At the tail of a robotic mower's painted ASA hood, this trim piece finishes the rear edge and stops the display's lid when it is opened. From the hood's rear edge on the middle line, the hood rises forward at 14 to 18 degrees, falls 7 to 8 mm toward points 138 mm to each side, and has a raised rib from 30 mm ahead; the lid's axis lies 7 mm ahead of that edge and 25 mm below it, and the lid's flat outer face, which passes through the axis, must come to rest 39 degrees above level, sloping up to the rear. A user may push the open lid so that it bears on the stop with 50 N; the piece lives in sun and rain, must match the hood's gloss, and 1,500 are made a year.

ASA stands the sun and takes the same paint as the hood, so I mould the piece in it and paint it. It is a strip 276 mm wide and 35 mm long, 3 mm thick, whose underside follows the hood with 0.15 mm left for adhesive. Glue keeps screw heads off the visible face. The strip begins 22 mm ahead of the hood's edge, clear of the rib, which gives about 6,000 mm² of bond.

The rest overhangs the edge by 13 mm and ends in a lip that hangs 5 mm below the line of the hood. That depth sets the lid's angle: the lid's face meets the foot of the lip about 20 mm behind its axis and 16 mm above it, which is 39 degrees. The 50 N there tries to peel the strip at the hood's edge, with a lever of about 4 mm, since the lid pushes forward as well as up; the bond is to be tested for it. Corners of 10 mm radius round off the outline.

The model, in FreeCAD:

```python
"""Spoiler. The nose points to -y and z is up; the hood's rear edge on the middle line lies at y = 84, z = 251."""

import math
import FreeCAD as App
import Part
from FreeCAD import Vector

WALL = 3
DRAFT = 1
HOOD_STATIONS = [(45, 3, 1, 0), (90, 14, 4, 1), (128, 31, 13, 5), (155, 56, 30, 13), (172, 100, 64, 38), (180, 155, 125, 110)]
HOOD = ([(125, 236), (70, 257), (0, 269), (-100, 276), (-200, 277), (-280, 270), (-345, 253), (-393, 226), (-414, 185), (-407, 140), (-396, 98), (-380, 40)],
        [*[(-x, *rest) for x, *rest in HOOD_STATIONS[::-1]], (0, -1, 0, 0), *HOOD_STATIONS])
SPOILER_HALF, SPOILER_YS = 138, (62, 97)


def tan(angle):
    return math.tan(math.radians(angle))


def outline(xs, ys, z, r=0.0, grow=0.0):
    """A rectangular wire at height z, with corner radius r, moved outward by grow."""
    x0, x1 = xs[0] - grow, xs[1] + grow
    y0, y1 = ys[0] - grow, ys[1] + grow
    if not r:
        return Part.makePolygon([Vector(x0, y0, z), Vector(x1, y0, z), Vector(x1, y1, z), Vector(x0, y1, z), Vector(x0, y0, z)])
    r += grow
    corners = []
    for x, y, angle in ((x0 + r, y0 + r, 180), (x1 - r, y0 + r, 270), (x1 - r, y1 - r, 0), (x0 + r, y1 - r, 90)):
        turns = [math.radians(angle + a) for a in (0, 45, 90)]
        corners.append([Vector(x + r * math.cos(a), y + r * math.sin(a), z) for a in turns])
    edges = []
    for this, following in zip(corners, corners[1:] + corners[:1]):
        edges.append(Part.Arc(*this).toShape())
        edges.append(Part.LineSegment(this[-1], following[0]).toShape())
    return Part.Wire(edges)


def drafted(xs, ys, start, end, grow=0.0, draft=DRAFT, r=0.0):
    """A rectangular prism between two heights, which narrows from start to end."""
    wires = [outline(xs, ys, h, r, grow - abs(h - start) * tan(draft)) for h in (start, end)]
    return Part.makeLoft(wires, True, True)


def fair(guide, t):
    """The point at t (0 to 1) of the cubic B-spline of a guide polygon."""
    ends = [[2 * a - b for a, b in zip(guide[i], guide[j])] for i, j in ((0, 1), (-1, -2))]
    rows, s = [ends[0], *guide, ends[1]], t * (len(guide) - 1)
    k = min(max(int(s), 0), len(guide) - 2)
    u = s - k
    weights = ((1 - u) ** 3, 3 * u**3 - 6 * u * u + 4, -3 * u**3 + 3 * u * u + 3 * u + 1, u**3)
    return [sum(w * v for w, v in zip(weights, column)) / 6 for column in zip(*rows[k:k + 4])]


def on_swell(swell, along, across, out=0.0):
    """A point of a swell's skin, or one that stands out from it."""
    crown, stations = swell
    if out:
        run, side = (on_swell(swell, along + a, across + b) - on_swell(swell, along - a, across - b) for a, b in ((1e-4, 0), (0, 1e-4)))
        return on_swell(swell, along, across) + run.cross(side).normalize() * out
    (y, z), (x, back, front_drop, rear_drop) = fair(crown, along), fair(stations, across)
    ahead = (crown[0][0] - y) / (crown[0][0] - min(p[0] for p in crown))
    high = (z - crown[-1][1]) / (max(p[1] for p in crown) - crown[-1][1])
    blend = ahead * ahead * (3 - 2 * ahead)
    return Vector(x, y + back * ahead**3, z - (rear_drop + (front_drop - rear_drop) * blend) * high**2)


def swell_body(swell, out=0.0):
    """The swell as a solid, lofted through its stations; it is closed below and behind, clear of the spoiler."""
    count, steps, sections = 2 * len(swell[1]) - 1, 3 * (len(swell[0]) - 1), []
    for k in range(count):
        points = [on_swell(swell, i / steps, k / (count - 1), out) for i in range(steps + 1)]
        if k in (0, count - 1):
            points = [Vector(points[steps // 2].x, p.y, p.z) for p in points]
        corner = Vector(points[-1].x, swell[0][0][0] + 10 - out, swell[0][-1][1] - 10 + out)
        skin = Part.BSplineCurve()
        skin.interpolate(Points=points, Parameters=[float(i) for i in range(steps + 1)])
        sections.append(Part.Wire([skin.toShape(), Part.LineSegment(points[-1], corner).toShape(), Part.LineSegment(corner, points[0]).toShape()]))
    return Part.makeLoft(sections, True, False, False, 8)


def spoiler_plan():
    return drafted((-SPOILER_HALF, SPOILER_HALF), SPOILER_YS, 225, 275, draft=0.6, r=10)


def spoiler_room():
    """The hood's face under the spoiler, and the room below its rear lip."""
    lip = drafted((-SPOILER_HALF + 10, SPOILER_HALF - 10), (SPOILER_YS[1] - WALL - 0.5, SPOILER_YS[1] + 5), 270, 225, 0.6)
    return swell_body(HOOD, 0.15).cut(lip.cut(swell_body(HOOD, -5)))


spoiler = spoiler_plan()
spoiler = spoiler.common(swell_body(HOOD, 0.15 + WALL))
spoiler = spoiler.cut(spoiler_room())

result = spoiler
Part.show(result)
```
